On a 25 mm shaft in each corner of a car lift, a lock catch has to stay in line with its ladder, and a distance piece fills the gap beside it. The gap is 16.5 mm, between a flat steel cheek and the catch's boss, which is 48 mm across; the catch swings through about 13 degrees and pushes sideways only lightly. The place is damp, and 2,400 are needed a year.

This is a plain tube cut to length. I take S235 tube of 32 x 3 mm, saw it to 16 mm and deburr it, which leaves 0.5 mm for the catch to swing freely.

The 26 mm bore is 1 mm larger than the shaft, so the tube needs no machining inside and still slides on after zinc plating. The 3 mm wall gives a ring to bear on that stays well inside the catch's boss.

The model, in CadQuery:

```python
"""Short sleeve."""

import cadquery as cq

BEAM_W = 80
PAWL_T = 15
PAWL_A = -16
SLEEVE_D, SLEEVE_T = 32, 3

d = SLEEVE_D
inside = SLEEVE_D - 2 * SLEEVE_T
length = BEAM_W / 2 + PAWL_A - PAWL_T / 2 - 0.5

result = cq.Workplane("XY").circle(d / 2).circle(inside / 2).extrude(length)
```
